This piece closes the far end of a ball-screw module, carries the screw's tail bearing and takes the end stops. Datum: the base's end face, with y from its middle and z from the machine bed.

- Bearing 608 (22 × 7) on the axis at z = 40, radial load only. The screw must be free to lengthen. Its end and clip reach 9.2 mm past the face; the clip is 12 mm across.
- Base: 135 wide, with side walls 48 high; M4 threads, 10 deep, at y = ±61, z = 19 and y = ±49, z = 8.
- Two stop posts with M4 studs, 6 long, at y = ±48, z = 47. If the controls fail, the motor pushes on them with 2,160 N in all.
- A cover, 107 wide, slides out lengthwise overhead; its ribs are at z = 63. It ends 9 mm past the face, where a 3 mm cap closes it. The cap's foot is at z = 53.2, with M3 at y = ±16, z = 58.
- The base alone must rest on the bed.
- 300 a year.

The cap sets the thickness: 9 + 3 = 12 mm, with a 3 mm rebate so that the cap lies flush. Milled 6061-T6 plate suits that, and lets the bearing pocket be bored square to the seating face.

The pocket is 22 mm across and 8 deep, so the 7 mm ring has 1 mm behind it. A 17 mm recess, 10 deep from the face, clears the clip and the screw's end. The end has the least room, so the screw can lengthen by 10 − 9.2 = 0.8 mm, and 2 mm of wall remains. There are no dowels. The M4 holes have 0.5 mm of play, and the bearing itself centres the plate while the screws are tightened.

A push on the posts tips the plate about its lower edge, 46.5 mm below them. Each upper screw then takes 2,160 × 46.5 / (2 × (18.5 + 7.5² / 18.5)) = 2.3 kN, or 265 N/mm², which a class 8.8 screw stands. The plate starts 0.5 mm above the bed and ends at z = 62.8, just under the cover's ribs.

CAD program (OpenSCAD, mm):

```openscad
// X tail plate. x runs from the module's motor end, so the base's end face, the brief's datum, lies at x = 488.

$fn = 96;
eps = 0.01;

CLEARANCE_4 = 4.5;
COUNTERBORE_4 = 8;
PITCH_4 = 0.7;
DRILL_POINT = 140;
LEAD_IN = 0.5;
INSIDE_R = 3.5;  // corners left by the cutter
TAIL_D = 22;
TAIL_WIDTH = 7;
TAIL_POCKET = [[TAIL_D, TAIL_WIDTH + 1], [17, TAIL_WIDTH + 3]];  // the outer ring floats
SEAT_AXIS = 28;
BUMPER_STUD = 6;
END_PLATE = 12;
PLATE_SINK = 4.5;
PLATE_LIFT = 0.5;  // the end plates can be set without touching the bench
COVER_PORT = 16;
COVER_PORT_RISE = 26.5;
COVER_RIB = 3.5;
COVER_PLAY = 0.2;
COVER_CAP = 3;  // the end cap lies in a rebate of the tail plate
CAP_FOOT_RISE = 13;
CAP_BOLT_RISE = 18;

length = 500;
half = 67.5;
wall = 48;
floor_z = 12;
cover_half = 53.5;
top = 75;
ports = [[61, 19], [49, 8]];
post_at = [48, 47];

axis = floor_z + SEAT_AXIS;
tail = length - END_PLATE;
cap_at = length - COVER_CAP;
plate_top = axis + COVER_PORT_RISE - COVER_RIB - COVER_PLAY;

// Holes are drawn along +z, into the plate.
module from_tail(y, z) {
    translate([tail, y, z]) rotate([0, 90, 0]) children();
}

module from_end(x, y, z) {
    translate([x, y, z]) rotate([0, -90, 0]) children();
}

module drilled(d, depth) {
    translate([0, 0, -eps]) cylinder(d = d, h = depth + 2 * eps);
}

// A blind thread, drilled three pitches deeper.
module tapped(size, pitch, depth) {
    core = size - pitch;
    drill = depth + 3 * pitch;
    rotate_extrude()
        polygon([
            [0, -eps], [size / 2, -eps], [size / 2, depth],
            [core / 2, depth], [core / 2, drill],
            [0, drill + core / 2 / tan(DRILL_POINT / 2)]
        ]);
}

module counterbored(d, sink, clearance, depth) {
    drilled(clearance, depth);
    translate([0, 0, -eps]) cylinder(d = d, h = sink + eps);
}

// A stepped bore, [diameter, depth] for each step, with a lead-in.
module bored(steps) {
    r = steps[0][0] / 2;
    for (step = steps)
        drilled(step[0], step[1] - eps);
    translate([0, 0, -eps]) cylinder(r = r + LEAD_IN, h = eps);
    cylinder(r1 = r + LEAD_IN, r2 = r, h = LEAD_IN);
}

module end_plate_outline() {
    offset(r = -INSIDE_R) offset(delta = INSIDE_R) {
        hull()
            for (side = [1, -1]) {
                translate([side * (half - 1), PLATE_LIFT + 1]) circle(r = 1);
                translate([side * (half - 2), wall - 2]) circle(r = 2);
            }
        hull() {
            for (side = [1, -1])
                translate([side * (cover_half - 1), plate_top - 1]) circle(r = 1);
            translate([-cover_half, wall / 2]) square([2 * cover_half, 1]);
        }
    }
}

difference() {
    translate([tail, 0, 0])
        rotate([90, 0, 90])
            linear_extrude(END_PLATE) end_plate_outline();

    translate([cap_at, -half, axis + CAP_FOOT_RISE])
        cube([COVER_CAP + eps, 2 * half, top - axis - CAP_FOOT_RISE]);

    from_tail(0, axis) bored(TAIL_POCKET);

    for (side = [1, -1]) {
        for (p = ports)
            from_end(length, side * p[0], p[1])
                counterbored(COUNTERBORE_4, PLATE_SINK, CLEARANCE_4, END_PLATE);
        from_end(cap_at, side * COVER_PORT, axis + CAP_BOLT_RISE)
            drilled(3, END_PLATE - COVER_CAP);
        from_tail(side * post_at[0], post_at[1])
            tapped(4, PITCH_4, BUMPER_STUD + 1.2);
    }
}
```
